This cover closes the top of a cart's removable nose, and the whole nose must slide on from the front after the column, its cables and the steering stem are in place. From the bulkhead's front face and the centreline, two 25 mm square posts stand against the bulkhead at ±162.5 mm, the left one with 9 mm cables on its front, and the 20 mm stem rises 159 mm ahead; the nose's wall, which carries the cover, is 427 mm wide outside, tapers by 30° a side from 64 mm ahead and ends in a flat tip 349 mm ahead; from 269 mm ahead to the tip, a window for scanner and lamp leaves no wall right under the cover. A separate deck plate, 170 mm wide, is screwed on top with M6 at 20 mm ahead, ±32 mm, into a ledge of the bulkhead, and at 254 mm ahead, ±50 mm, into this cover; 100 a year, outdoors.

The sheet must pass three uprights while moving backward, so each gets a slot that is open at the rear edge. The stem's slot is 30 mm wide, 5 mm clear a side, and runs the full way forward to the stem. The deck plate then covers most of it.

The right post's slot has 1 mm of play. The left one has 3 mm a side and ends 11 mm ahead of the post, because the 9 mm cables go through with it.

The outline follows the wall's outer face, with corners rounded like the wall's bends, so the weld runs along one even edge, up to the window 269 mm ahead. From there the cover's last 80 mm are a free lip. It is flat 1.2 mm DC01, laser-cut only. The deck plate stiffens the slotted middle, so thicker sheet isn't needed.

Two 6.6 mm holes pass the rear screws to the ledge. In front, two 8.7 mm holes take pressed-in M6 nuts. It is coated white together with the wall.

CAD program (FreeCAD, mm):

```python
"""Nose top. x runs forward, y to the left and z up from the ground; the bulkhead's front face is x = 626."""

import math
import FreeCAD as App
import Part
from FreeCAD import Vector


def cos(a): return math.cos(math.radians(a))


def tan(a): return math.tan(math.radians(a))


RIGHT, LEFT = -1, 1
COVER_T = 1.2
FRAME_T = 2
PLATE_T = 3
UPRIGHT_T = 4
BEND_R = {COVER_T: 1.5, FRAME_T: 2.5, PLATE_T: 3.5, UPRIGHT_T: 5}
CLEAR = {3: 3.4, 4: 4.5, 5: 5.5, 6: 6.6, 8: 9}
CLINCH_HOLE = {4: 5.4, 5: 6.4, 6: 8.7}
NEST_PLAY = 0.4  # a side, between coated pieces that go into each other
WHEELBASE = 785
BODY_Y = 212
TUB_X1 = 626
KINK_X = 690
TAPER = 30
NOSE_X0 = 623
NOSE_X1 = 975
NOSE_TOP = 455
DECK_REAR_SCREW = (646, 32)
DECK_FRONT_SCREW = (880, 50)
POST = 25
POST_Y = 162.5
CONSOLE_X0 = TUB_X1 + POST
HARNESS_D = 9
DEPTH = 10  # of the cutters, on both sides of the top face


def round_corners(solid, r, behind):
    """Rounds the upright edges that lie ahead of x = behind."""
    edges = [e for e in solid.Edges
             if abs(e.tangentAt(e.FirstParameter).z) > 0.99 and e.CenterOfMass.x > behind]
    return solid.makeFillet(r, edges)


def circles(d, *centres):
    return [Part.makeCylinder(d / 2, 2 * DEPTH, Vector(x, y, NOSE_TOP - DEPTH)) for x, y in centres]


def window(x0, y0, x1, y1, r):
    box = Part.makeBox(x1 - x0, y1 - y0, 2 * DEPTH, Vector(x0, y0, NOSE_TOP - DEPTH))
    return round_corners(box, r, x0 - 1)


def slot(x0, x1, r):
    """A slot along y = 0, open at x0 and round about x1."""
    z = NOSE_TOP - DEPTH
    a, b = Vector(x0, -r, z), Vector(x1, -r, z)
    c, d = Vector(x1, r, z), Vector(x0, r, z)
    wire = Part.Wire([
        Part.LineSegment(a, b).toShape(),
        Part.Arc(b, Vector(x1 + r, 0, z), c).toShape(),
        Part.LineSegment(c, d).toShape(),
        Part.LineSegment(d, a).toShape(),
    ])
    return Part.Face(wire).extrude(Vector(0, 0, 2 * DEPTH))


def both(x, y): return [(x, -y), (x, y)]


def pair(middle, pitch): return [middle - pitch / 2, middle + pitch / 2]


def flank(x, out=0): return BODY_Y + out / cos(TAPER) - (x - KINK_X) * tan(TAPER)


def kink(out): return KINK_X + out * tan(TAPER / 2)


def prow(out, tip, *start):
    """The line in plan, that far outside the frame's sides, from the right round the tip to the left."""
    half = [*start, (tip, flank(tip, out))]
    return [(x, -y) for x, y in half] + half[::-1]


NOSE_Y = BODY_Y + NEST_PLAY + COVER_T  # the wall clears the frame's straight sides inside it, and seats on their taper
NOSE_LINE = prow(COVER_T, NOSE_X1, (NOSE_X0, NOSE_Y), (kink(COVER_T) - NEST_PLAY / tan(TAPER), NOSE_Y))

r = BEND_R[COVER_T] + COVER_T
corners = [Vector(x, y, NOSE_TOP - COVER_T) for x, y in NOSE_LINE]
top = Part.Face(Part.makePolygon(corners + corners[:1])).extrude(Vector(0, 0, COVER_T))
top = round_corners(top, r, NOSE_X0 + 1)

cutters = []
for side, play, ahead in ((RIGHT, 1, 1), (LEFT, 3, HARNESS_D + 2)):  # it slides on from the front, round the posts, the harnesses and the stem
    near, far = pair(side * POST_Y, POST + 2 * play)
    cutters.append(window(NOSE_X0 - 10, near, CONSOLE_X0 + ahead, far, 2))
cutters.append(slot(NOSE_X0 - 20, WHEELBASE, 15))
cutters += circles(CLEAR[6], *both(*DECK_REAR_SCREW))
cutters += circles(CLINCH_HOLE[6], *both(*DECK_FRONT_SCREW))
for cutter in cutters:
    top = top.cut(cutter)

result = top.removeSplitter()
Part.show(result)
```
